A pool cleaner steers by shifting one drive shaft 4 mm aft and back. This carrier holds the shaft's bearing and follows a cam. Datum: the bearing's axis and mid-plane.

- Bearing: 28.6 × 12 mm.
- Pocket: guides 34 mm apart at the mouth, round front end; floor 12.3 mm inward, cover 8.5 mm outward. Beside the springs it widens to 28.8 mm each way.
- Roller, 14 mm wide across and 10 mm long, from 1.5 to 11.5 mm inward. It turns on a headed 5 × 16 mm pin, 41.1 mm aft, the head's underside 9.7 mm inward.
- A 15 mm wide window lies round the pin's outer end.
- Two springs, 9 mm across, 34 mm free, 1.5 N/mm, lie 21.4 mm above and below, 7 mm inward. They stand on 3.2 mm tongues 11.35 mm aft, and are 17 mm long when the slide is forward.
- It goes in with one straight push, springs aboard.
- Cam force 88 N, with 22 N sideways.
- Under water; 40,000 a year.

The sideways 22 N acts 41 mm from the bearing and would cock a plain slide. A flat-sided shoe behind the roller therefore runs in the window with 0.2 mm of play a side and takes that force where it arises. Two ribs lead the roller's push from the shoe into the ring round the bearing.

I mould the slide in acetal, which slides wet in its pocket. The bearing's seat is straight, formed by a separate pin, with a light press fit and a shoulder on the outer side. The pin's hole is 4.91 mm, so the roller's pin is pressed in.

Each spring lies in a cage on a wing, held at about 21.5 mm. As the slide goes in, the tongues enter slots in the cages and take over the springs. They are 17 mm long forward and 21 mm at full stroke, so they stay clear of the cages' fingers.

CAD program (build123d, mm):

```python
"""Steering slide. x aft and z outward from the middle of its bearing. Two springs, in line with the roller, push its wings toward the cam.
The shoe runs in the wall's window and takes the cam's side force at the roller, so that the slide doesn't cock."""

import math
from build123d import *

DRAFT = 0.6
SLOPE = math.tan(math.radians(DRAFT))
WALL = 2.4
RING_MODULE = 1
PINION_T = 10
OUTER_RING_T = 155
MODULE = 1.25
TURBINE_T = 12
IDLER_T = 24
DRIVE_T = 26
PINION_Y = (OUTER_RING_T - PINION_T) * RING_MODULE / 2
DRIVE_Y = -PINION_Y
IDLER_2_Y = DRIVE_Y + (DRIVE_T + IDLER_T) * MODULE / 2
IDLER_1_Y = IDLER_2_Y + IDLER_T * MODULE
TURBINE_Y = IDLER_1_Y + (IDLER_T + TURBINE_T) * MODULE / 2
SHAFT_BEARING_D = 28.6
SHAFT_BEARING_W = 12
LEAD_IN = 0.6
PRESS = 0.09  # interference of the roller's pin in its hole; the bearing's seat has half of it
CAM_R = 36
STROKE = 4
CAM_PLAY = 0.35  # the springs take up this much in the bores of cam and roller and in the parts' give; the slide stands forward by it, so that the pinion runs at its true depth
SHOE_FLANGE_T = 2.2
SLIDE_X = 100.8
SLIDE_Y = DRIVE_Y - CAM_PLAY
SLIDE_HALF = 16.6
POCKET_X = 88.5
ROLLER_D = 14
ROLLER_X = 89.3
ROLLER_W = 10
SHOE_HALF = 7.3
ROLLER_Y = TURBINE_Y - CAM_R - ROLLER_D / 2
ROLLER_PIN_D = 5
ROLLER_PIN_L = 16
ROLLER_PIN_X = 91.1
SPRING_D = 9
SPRING_L = 17
SPRING_X, SPRING_Z, WING_Y, CAGE_T, TONGUE_W = 93.8, 21.4, -44.5, 2, 3.2
SPRING_SEAT_Y = WING_Y - SPRING_L
CAGE_Y = SPRING_SEAT_Y - STROKE - 0.5  # the fingers hold the springs here until the slide is in its pocket
WING_HALF = SPRING_Z + SPRING_D / 2 + 0.3 + CAGE_T
ARM_TOP_X = 109.1


def outline(*points, r=0):
    """A flat face through these corners, rounded to r."""
    face = Face(Wire.make_polygon(points))
    face = face if face.normal_at().Z > 0 else Face(Wire.make_polygon(points[::-1]))
    return face.fillet_2d(r, face.vertices()) if r else face


def rect(u0, u1, v0, v1, r=0):
    return outline((u0, v0), (u1, v0), (u1, v1), (u0, v1), r=r)


def disc(u, v, d):
    return Face(Wire.make_circle(d / 2, Plane((u, v, 0))))


def stood(solid, start, end, axis):
    """Stands a solid that rises from the XY plane on an axis, from start toward end. Its sketch lies in x, y for "z"; y, z for "x"; x, z for "y"."""
    plane, way = {"x": (Plane.YZ, 1), "y": (Plane.XZ, -1), "z": (Plane.XY, 1)}[axis]
    return plane.offset(way * start) * (solid if way * (end - start) > 0 else solid.mirror(Plane.XY))


def prism(face, start, end, axis="z"):
    return stood(Solid.extrude(face, (0, 0, abs(end - start))), start, end, axis)


def drafted(face, start, end, axis="z"):
    """An extrusion that has the sketch's size at start and narrows toward end: a boss from its root, a pocket from its mouth."""
    return stood(Solid.extrude_taper(face, (0, 0, abs(end - start)), DRAFT), start, end, axis)


def post(u, v, d, start, end, axis="z"):
    length = abs(end - start)
    return stood(Solid.make_cone(d / 2, d / 2 - length * SLOPE, length, Plane((u, v, 0))), start, end, axis)


def lead_in(d, mouth, way):
    """The chamfer at the mouth of a bore that runs this way along z."""
    return spun((0, mouth), (d / 2 + LEAD_IN, mouth), (d / 2 - 1, mouth + way * (LEAD_IN + 1)), (0, mouth + way * (LEAD_IN + 1)))


def spun(*points):
    """A solid of revolution about z through these (radius, z) corners."""
    return Solid.revolve(Plane.XZ * outline(*points), 360, Axis.Z)


def slide_outline(grow=0.0):
    """The slide's round nose and flat guides, with the bearing at the origin."""
    half = SLIDE_HALF + grow
    with BuildSketch() as plan:
        Circle(half)
        add(rect(0, WING_Y - SLIDE_Y + WALL + grow, -half, half))
    return plan.face()


def shoe_outline(start, end, half):
    """The flat-sided shoe behind the roller, or its window: square at start, round about end."""
    with BuildSketch() as plan:
        add([rect(start, end, -half, half), disc(end, 0, 2 * half)])
    return plan.face()


inner, plate, outer, thrust = POCKET_X + 0.3 - SLIDE_X, SHAFT_BEARING_W / 2, ARM_TOP_X - SLIDE_X, ROLLER_X + ROLLER_W + 0.3 - SLIDE_X
wing, pin, fingers, seat = WING_Y - SLIDE_Y, ROLLER_Y - SLIDE_Y, CAGE_Y - SLIDE_Y, (SHAFT_BEARING_D - PRESS / 2) / 2
with BuildPart() as slide:
    add([drafted(slide_outline(), 0, inner), drafted(slide_outline(), 0, outer)])
    add(drafted(rect(2, wing, -SLIDE_HALF + WALL, SLIDE_HALF - WALL), inner, plate).cut(post(0, 0, 2 * SLIDE_HALF + 0.4, plate + 1, inner - 1)), mode=Mode.SUBTRACT)
    for way in (1, -1):  # two ribs lead the roller's force from the shoe's flanges into the bearing's ring
        add(drafted(rect(SLIDE_HALF - 2 * WALL, wing + 1, way * SHOE_HALF, way * (SHOE_HALF - SHOE_FLANGE_T)), plate + 1, inner))

    # A cage on each wing holds its spring compressed, so that the slide goes in with one straight push
    for way in (1, -1):
        low, high, middle = way * (SLIDE_HALF - 0.5), way * WING_HALF, way * SPRING_Z
        add(drafted(rect(fingers - CAGE_T, wing + WALL, low, high), 0, inner))
        add([drafted(rect(fingers, wing + 0.08, way * SLIDE_HALF, high - way * CAGE_T), inner, SPRING_X + SPRING_D / 2 + 0.3 - SLIDE_X),
             drafted(rect(fingers - CAGE_T - 1, SPRING_SEAT_Y + 0.6 - SLIDE_Y, middle - TONGUE_W / 2 - 0.6, middle + TONGUE_W / 2 + 0.6), inner, 0)], mode=Mode.SUBTRACT)

    # Shoe, with the boss for the roller's pin
    add([drafted(shoe_outline(wing + 1, pin, SHOE_HALF), 0, end) for end in (thrust, outer)])
    add(drafted(rect(wing + WALL, pin - 4.6, SHOE_FLANGE_T - SHOE_HALF, SHOE_HALF - SHOE_FLANGE_T), outer, thrust + WALL), mode=Mode.SUBTRACT)
    add(prism(disc(pin, 0, ROLLER_PIN_D - PRESS), thrust, ROLLER_PIN_X + ROLLER_PIN_L - SLIDE_X), mode=Mode.SUBTRACT)
    add(Pos(pin, 0) * lead_in(ROLLER_PIN_D - PRESS, thrust, 1), mode=Mode.SUBTRACT)
    add(spun((0, inner), (seat + 0.5, inner), (seat, -plate), (seat, plate), (12, plate), (12, outer), (0, outer)), mode=Mode.SUBTRACT)

result = slide.part
```
